In each pole of a 10 A contactor a loose bridge joins two fixed contacts. Positions are from the centre of the post that guides it.

- Post: 1.6 mm diameter, passing through the bridge.
- Carrier window: 4.85 mm wide; the bridge passes through it and must not turn in it.
- Spring: 3.4 mm outside diameter, round the post, pressing with 1.5 to 2.1 N.
- Silver-nickel tips, 4 mm across, are welded to the underside 8 mm either side of the post and meet fixed tips there.
- Arc chamber: 7.4 mm wide and 27.4 mm long.
- Current: 10 A continuous, in a cabinet at 40 °C.
- Quantity: 400,000 a year.

With 400,000 a year and a flat shape, this is a blank from a progressive die. Brass C260 conducts well enough and welds to the tips.

The width is 4.6 mm: it covers the 4 mm tips, and 0.25 mm of play in the window keeps the bridge from turning. A hole of 1.85 mm leaves it free to tilt on the post, so both tips touch even when one has worn more.

The hole also sets the thickness. Only 2.75 mm of width is left beside it, and at 1.2 mm thick that carries 10 / 3.3 = 3.0 A/mm². Bending there is slight: 2.1 N in the middle of a 16 mm span gives about 13 MPa. The length of 21 mm leaves 0.5 mm beyond each tip, and the corners are rounded to 0.8 mm.

The model, in FreeCAD:

```python
"""Main bridge."""

import FreeCAD as App
import Part
from FreeCAD import Vector

PLAY = 0.25
TONGUE_W = 4.6
CORNER_R = 0.8
POST = 1.6
MAIN_TIP = 4
MAIN_TIP_D = 8
MAIN_BRIDGE_T = 1.2
MAIN_BRIDGE = (TONGUE_W, 2 * MAIN_TIP_D + MAIN_TIP + 1, MAIN_BRIDGE_T, POST + PLAY)


def pierced_plate(width, length, thickness, hole):
    plate = Part.makeBox(width, length, thickness, Vector(-width / 2, -length / 2, 0))
    corners = [e for e in plate.Edges if abs(e.CenterOfMass.z - thickness / 2) < 1e-6]
    plate = plate.makeFillet(CORNER_R, corners)
    return plate.cut(Part.makeCylinder(hole / 2, thickness + 2, Vector(0, 0, -1)))


result = pierced_plate(*MAIN_BRIDGE)
Part.show(result)
```
